Work surface for the deck of a dispensing machine, where small plastic covers are handled and adhesive drips. Positions are from the middle between two fixed rails, x to the right and y to the rear from the rails' front faces.

- The rails' inner sides are at x = ±158.5.
- The deck is free from y = -135 to 585, but an M8 fixture thread at (136, -82) must stay usable.
- Four round posts of 16 mm diameter stand on the bare deck at x = ±45, y = -24.5 and 58.5. They set a tray's height, so nothing may get under them.
- Tools pass 21 mm above the deck at the lowest.
- It must lie flat, stay put, and survive adhesive and wiping.
- 60 a year.

NBR is soft enough not to mark a dropped cover and stands up to wiping with a cloth damp with isopropanol. Acetone and ethyl acetate swell it, so it mustn't be wiped with them, nor used under adhesives that contain them. I take 2 mm sheet, which lies flat when glued down and leaves 19 mm under the lowest tool.

The mat is 312 mm wide, 2.5 mm short of each rail, so it can be laid without being trimmed or riding up. It runs from y = -72 to 560. The front edge stops 6 mm short of the M8 thread, and the rear edge 25 mm short of where the free deck ends.

Each post gets a 17 mm hole. That leaves 0.5 mm all round, so the post's foot stands on metal and the tray's height doesn't depend on rubber.

Sixty pieces a year don't ask for a cutting die, and a laser cuts outline and holes in one setting.

The model, in build123d:

```python
"""Mat."""

from build123d import *

def around(size):
    return (-size / 2, size / 2)


MAT_W, MAT_FROM, MAT_TO, MAT_T = 312, -72, 560, 2
TRAY_Y = 17
PART_PITCH = 83
TRAY_POST_D = 16
TRAY_POSTS = [(x, y) for x in around(90) for y in around(PART_PITCH)]

with BuildPart() as mat:
    with BuildSketch():
        with Locations((0, (MAT_FROM + MAT_TO) / 2)):
            Rectangle(MAT_W, MAT_TO - MAT_FROM)
        with Locations(*[(x, TRAY_Y + y) for x, y in TRAY_POSTS]):
            Circle(TRAY_POST_D / 2 + 0.5, mode=Mode.SUBTRACT)
    extrude(amount=MAT_T)

result = mat.part
```
